In a rewireable plug this part grips the cable's sheath, 6.5 to 14 mm thick, so that a pull of 80 N never reaches the terminals. It sits in the housing's tail, and all lengths count rearward from its seat there. The tail's bore is 29.4 mm at the seat and slightly wider behind. Six pointed ribs, 1.4 mm wide and 8 mm long, stand in from the bore to 13.6 mm from the axis, 60° apart, to stop rotation. A gland nut brings a cone at 35° to the axis, 26.8 mm wide at its mouth and 15.4 at its throat. The mouth stands at 43.5 mm with the nut slack and at 36 mm fully tightened, with up to 5 Nm on the nut. The grip must release when the nut is undone. The yearly need is 200,000.

The cone's 7.5 mm of travel moves its wall inward by 7.5 × tan 35° = 5.25 mm, and the grip must spring back from nearly all of that. Acetal suits this, and it slides easily on the cone.

Six flat fingers stand on a 6 mm high ring, 2.3 mm thick and 38 mm long up to the point where the cone bears. At even width the strain would be 1.5 × 2.3 × 5.1 / 38² = 1.2 %. Tapering them from 11 to 5.6 mm wide spreads the bending and lowers it.

The jaws are 14.2 mm across when open and close to about 4 mm. Each has three teeth with square faces toward the seat, against the cable's pull. They are only 0.35 mm deep, so the fingers spring off the mould's core. Six keyways in the ring flare to 7 mm at the mouth, to find the ribs.

The part in FreeCAD (millimetres):

```python
"""Collet, drawn along Z with z = 0 at the plug's mouth and +Z rearward; its seat in the housing's tail is at z = 71.5."""

import math

import FreeCAD as App
import Part
from FreeCAD import Vector

DRAFT, PLAY, WALL = 0.6, 0.2, 2.1
SEAT_Z, TAIL_BORE_R = 71.5, 14.7
RIB_R, RIB_W, RIB_H = 13.6, 1.4, 8  # pointed keys for the collet
CONE_ANGLE = 35
RING_END, RING_R, KEYWAY_MOUTH_W = 77.5, TAIL_BORE_R - PLAY, 7
FINGERS, FINGER_R, FINGER_T, FINGER_W, FINGER_TIP_W = 6, 12.9, 2.3, 11, 5.6  # long flat leaves: they close the jaws to about 4 across within 1.1 % of strain
FINGER_END = 119
ROOT_FILLET = 0.7
KNUCKLE_Z, NOSE_ANGLE, NOSE_CROWN_R = 115.5, CONE_ANGLE + 1, 9  # the cone bears at the knuckle, over the middle tooth
JAW_R, JAW_W, JAW_ROOT_W, JAW_LEAD = 7.1, 2, 4, 1.5
TEETH, TOOTH_L, TOOTH_H = 3, 2.5, 0.35
X, Y, Z = Vector(1, 0, 0), Vector(0, 1, 0), Vector(0, 0, 1)
XY = App.Placement()
XZ = App.Placement(Vector(), App.Rotation(X, 90))


def lean(height):
    """What the draft adds over a height."""
    return height * math.tan(math.radians(DRAFT))


def section(*corners, plane=XZ):
    """A face through corners (r, z), or (r, z, radius) where they are rounded."""
    points = [Vector(c[0], c[1], 0) for c in corners]
    runs = []
    for i, corner in enumerate(corners):
        point = points[i]
        if len(corner) == 2:
            runs.append([point])
            continue
        radius = corner[2]
        back = (points[i - 1] - point).normalize()
        ahead = (points[(i + 1) % len(points)] - point).normalize()
        half = back.getAngle(ahead) / 2
        reach = radius / math.tan(half)
        middle = point + (back + ahead).normalize() * (radius / math.sin(half) - radius)
        runs.append([point + back * reach, middle, point + ahead * reach])
    edges = []
    for i, run in enumerate(runs):
        edges.append(Part.LineSegment(runs[i - 1][-1], run[0]).toShape())
        if len(run) == 3:
            edges.append(Part.Arc(*run).toShape())
    face = Part.Face(Part.Wire(edges))
    face.Placement = plane
    return face


def extrude_both(face, amount):
    """A face on the XZ plane, extruded by an amount each way."""
    return face.translated(Y * -amount).extrude(Y * (2 * amount))


def around(shape):
    """A copy of the shape for each finger."""
    return [shape.rotated(Vector(), Z, 360 / FINGERS * i) for i in range(FINGERS)]


def facing(r=0, z=0):
    """The plane that looks outward along x: its x runs round the plug, its y along it."""
    return App.Placement(Vector(r, 0, z), App.Rotation(Y, Z, X))


def finger():
    """A flat leaf with a jaw at its end; the teeth's square faces look forward, against the cable's pull."""
    inner, rise = FINGER_R - FINGER_T, lean(FINGER_END - RING_END)
    sunk, root_w, foot_w = RING_END - 1, FINGER_W / 2, FINGER_W / 2 + 1
    teeth = [(JAW_R + h, FINGER_END - JAW_LEAD - i * TOOTH_L) for i in range(TEETH) for h in (0, TOOTH_H)]
    jaw = extrude_both(section((inner + 1, FINGER_END), (JAW_R + JAW_LEAD, FINGER_END), *teeth, (inner + 1, teeth[-1][1] - 2)), JAW_ROOT_W)
    jaw = jaw.common(section((JAW_R, -JAW_W / 2), (inner + 1, -JAW_ROOT_W / 2), (inner + 1, JAW_ROOT_W / 2), (JAW_R, JAW_W / 2), plane=XY)
                     .extrude(Z * FINGER_END))
    leaf = section((-foot_w, sunk), (foot_w, sunk), (foot_w, RING_END), (root_w, RING_END, ROOT_FILLET), (FINGER_TIP_W / 2, FINGER_END),
                   (-FINGER_TIP_W / 2, FINGER_END), (-root_w, RING_END, ROOT_FILLET), (-foot_w, RING_END), plane=facing()).extrude(X * RING_R)
    leaf = leaf.common(extrude_both(section((inner + lean(FINGER_END - sunk), sunk), (RING_R, sunk), (RING_R, RING_END), (FINGER_R + rise, RING_END, ROOT_FILLET),
                                            (FINGER_R, FINGER_END), (inner, FINGER_END)), FINGER_W))
    leaf = leaf.fuse(jaw).removeSplitter()
    # the nose is crowned to the cone's narrow end
    nose = Part.makeBox(FINGER_W, FINGER_W, 2 * FINGER_TIP_W, Vector(-FINGER_W / 2, -FINGER_W / 2, -FINGER_TIP_W))
    # drawn downwards, the cylinder has its seam away from the crown
    nose = nose.cut(Part.makeCylinder(NOSE_CROWN_R, 2 * FINGER_TIP_W, Vector(-NOSE_CROWN_R, 0, FINGER_TIP_W), Vector(0, 0, -1)))
    nose.Placement = App.Placement(Vector(FINGER_R, 0, KNUCKLE_Z), App.Rotation(Y, -NOSE_ANGLE))
    return leaf.cut(nose)


def collet_bore(end):
    """The six-sided room between the fingers, from the collet's foot up to an end."""
    flat = FINGER_R - FINGER_T + lean(FINGER_END - SEAT_Z)
    corner = flat / math.cos(math.pi / FINGERS) - ROOT_FILLET * math.sin(math.pi / FINGERS)  # to the chamfers on the six corners
    shrink = lean(end - SEAT_Z)
    slabs = []
    for i in range(FINGERS):  # each slab has two opposite sides of the room
        r = corner if i % 2 else flat
        slab = extrude_both(section((-r, SEAT_Z), (r, SEAT_Z), (r - shrink, end), (shrink - r, end)), 2 * RING_R)
        slabs.append(slab.rotated(Vector(), Z, 180 / FINGERS * i))
    bore = slabs[0]
    for slab in slabs[1:]:
        bore = bore.common(slab)
    return bore


height, leaf = RING_END - SEAT_Z, finger()
collet = Part.makeCylinder(RING_R + 1, height, Vector(0, 0, SEAT_Z))
collet = collet.multiFuse(around(leaf)).removeSplitter()
collet = collet.common(section((0, SEAT_Z), (RING_R - lean(height), SEAT_Z, 0.3), (RING_R, RING_END), (RING_R - lean(FINGER_END - RING_END), FINGER_END), (0, FINGER_END))
                       .revolve(Vector(), Z, 360))
collet = collet.cut(collet_bore(RING_END + 2 * ROOT_FILLET))

# keyways, flared to find the ribs
plane = facing(RIB_R - PLAY, SEAT_Z)
mouth_w, flare_h, slot_w = KEYWAY_MOUTH_W / 2, height / 2, RIB_W / 2 + PLAY
flare = section((-mouth_w, 0), (mouth_w, 0), (mouth_w - flare_h, flare_h), (flare_h - mouth_w, flare_h), plane=plane).extrude(X * WALL)
slot = section((-slot_w - lean(RIB_H), 0), (slot_w + lean(RIB_H), 0), (slot_w, RIB_H), (-slot_w, RIB_H), plane=plane).extrude(X * WALL)
keyway = flare.fuse(slot).removeSplitter()
collet = collet.cut(around(keyway))

result = collet.removeSplitter()
Part.show(result)
```
